Design the lid of a small wire feeder that rides on a robot's head. It keeps fingers and flux dust out of the wheel, and comes off whenever wire has to be threaded or a jam cleared. The housing's rim is 68 mm wide and 80 mm high with 3 mm corner radii, and its walls are 6 mm thick. From the middle of the rim, M3 threads 7 mm deep lie at ±31 mm across, at 23 mm above and 9 mm below. Inside, a motor shaft ends 1 mm short of the rim. The operator wants a peep hole in the lower right, 19 mm across and 22 mm down. It carries no load beyond handling. Output is 300 a year.

With the shaft 1 mm below the rim, nothing may reach inwards, so the lid is a flat plate and needs no folds. It is laser-cut from 3 mm 5052, drilled, tumbled and anodised. Tumbling matters on a part that is handled often, because it takes the sharp edge off all round.

The outline follows the housing, 68 x 80 mm with 3 mm corners, so no edge stands out to catch a sleeve. At 3 mm the plate stays flat between four screws without a stiffening rim.

The four holes are 3.4 mm. An M3 x 8 screw then enters the housing by 5 mm and stops short of the thread's end. The peep hole is 7 mm across. Left open it would let flux dust in, so after anodising a clear self-adhesive film 12 mm across is stuck over it on the outside, where it holds on a rim 2.5 mm wide. The lower edge is left whole. Of a slot running 18 mm up from it, the housing's wall would back only the first 6 mm; the other 12 mm would stand open to the wheel's room and let flux dust in, and nothing in the feeder needs them.

The part in CadQuery (millimetres):

```python
"""Feeder lid."""

import cadquery as cq


def pm(half, middle=0):
    """The two places that lie half to each side of a middle."""
    return (middle - half, middle + half)


def grid(firsts, seconds):
    return [(a, b) for a in firsts for b in seconds]


CLEARANCE = {2: 2.4, 3: 3.4, 4: 4.5, 5: 5.5, 6: 6.6, 8: 9}
PLATE = 3
FEEDER_W = 68
FEEDER_H = 80
FEEDER_WALL = 6
FEEDER_SCREWS, SIGHT_HOLE = grid(pm((FEEDER_W - FEEDER_WALL) / 2), (-9, 23)), (19, -22)

lid = (
    cq.Workplane("XZ")
    .rect(FEEDER_W, FEEDER_H)
    .extrude(PLATE)
    .edges("|Y")
    .fillet(3)
)
lid = lid.cut(
    cq.Workplane("XZ").pushPoints(FEEDER_SCREWS).circle(CLEARANCE[3] / 2).extrude(PLATE)
)
lid = lid.cut(
    cq.Workplane("XZ").pushPoints([SIGHT_HOLE]).circle(7 / 2).extrude(PLATE)
)  # a clear film, 12 across, covers it on the outside

result = lid
```
